Drillers want a place on the mast to hang a chain wrench or a bar while both hands are busy. A short steel arm already sticks out sideways from the mast, and this part hangs from it.

- The arm is 20 mm plate lying square to the mast's length. Its end is 40 mm deep, and at least 100 mm of flat face is free there.
- The part is welded to that face.
- Tool shanks and eyes are up to 30 mm thick. They must lift in and out by hand in gloves, with room below the arm.
- Load: 50 kg, with the mast flat, leaning or upright. Upright, the weight acts square to the arm's plate, and tools hang by their heads.
- With the mast upright, its foot plate lies 400 mm below the face that the part is welded to, and reaches under the hook. The trip wire's arm crosses over the hook, 415 mm above that face.
- Mud, rain and knocks.
- One per rig, 25 a year.

Everything here fits in one flat profile, so the hook is laser cut from 20 mm S355 plate and needs no bending.

Its seat is a round band with a 24 mm inner radius, open toward the arm's side. The mouth between tip and shank is 32 mm, so a 30 mm shank passes, and the 48 mm seat then holds it loosely. The band's centre lies 85 mm beyond the arm's edge, which leaves room for a glove.

The upright mast is the hard case, because the tool then bends the plate out of its plane. At the arm's edge that is 490 N x 85 mm = 42 Nm, and the 26 mm wide shank sees 24 MPa. Only tools with up to 400 mm of shank below the head hang free there. A longer one, or a bar without a head, does not hang. It can stand on the mast's foot plate and lean in the seat only if it is under 400 + 415 = 815 mm long. Anything longer meets the trip wire's arm, and leant out past that it is top-heavy and its foot can slide. So with the mast upright the part misses its need for long chain wrenches and for plain bars. The arm must move up the mast by what the longest shank has over 400 mm, clear of the trip wire's arm and of all that slides along the mast, and a bar needs a collar wider than the 48 mm seat. Until then such tools come off before the mast is raised. The shank's upper end overlaps the arm's face for welding. The tip is fully rounded and does not catch gloves or slings.

The part in FreeCAD (millimetres):

```python
"""Tool hook."""

import math
import FreeCAD as App
import Part
from FreeCAD import Vector


def polar(r, angle):
    return r * math.cos(math.radians(angle)), r * math.sin(math.radians(angle))


def circle_of(r, count, first=0, centre=(0, 0)):
    return [(centre[0] + x, centre[1] + y) for x, y in (polar(r, first + 360 * k / count) for k in range(count))]


def box_section(w, h, wall):
    return {"type": "box", "w": w, "h": h, "wall": wall, "r": 2 * wall}  # EN 10219


MAST_BOX = box_section(200, 250, 10)
MAST_X = MAST_BOX["w"] / 2
HOOK_T = 20
HOOK_AT = (-265, -500)
HOOK_ARM = [(-MAST_X, -440), (-MAST_X, -375), (-300, -375, 10), (-300, -415, 10), (-200, -415)]


def slot(a, b, width):
    a, b = Vector(*a, 0), Vector(*b, 0)
    along = (b - a).normalize() * (width / 2)
    side = Vector(-along.y, along.x, 0)
    return Part.Face(Part.Wire([
        Part.LineSegment(a - side, b - side).toShape(),
        Part.Arc(b - side, b + along, b + side).toShape(),
        Part.LineSegment(b + side, a + side).toShape(),
        Part.Arc(a + side, a - along, a - side).toShape(),
    ]))


def arc_band(inner, outer, start, end, centre=(0, 0)):
    """A curved strip with round ends."""
    spot, middle = lambda r, a: Vector(*centre, 0) + Vector(*polar(r, a), 0), (inner + outer) / 2
    tip = lambda a, way: spot(middle, a) + Vector(*polar((outer - inner) / 2, a + 90 * way), 0)
    rim = [(spot(outer, start), spot(outer, (start + end) / 2), spot(outer, end)), (spot(outer, end), tip(end, 1), spot(inner, end))]
    rim += [(spot(inner, end), spot(inner, (start + end) / 2), spot(inner, start)), (spot(inner, start), tip(start, -1), spot(outer, start))]
    return Part.Face(Part.Wire([Part.Arc(*arc).toShape() for arc in rim]))


hook = arc_band(24, 46, 130, 385, HOOK_AT).extrude(Vector(0, 0, HOOK_T))
shank = slot(circle_of(35, 1, 135, HOOK_AT)[0], (HOOK_AT[0] + 5, HOOK_ARM[1][1] - 20), 26)
hook = hook.fuse(shank.extrude(Vector(0, 0, HOOK_T))).removeSplitter()

result = hook
Part.show(result)
```
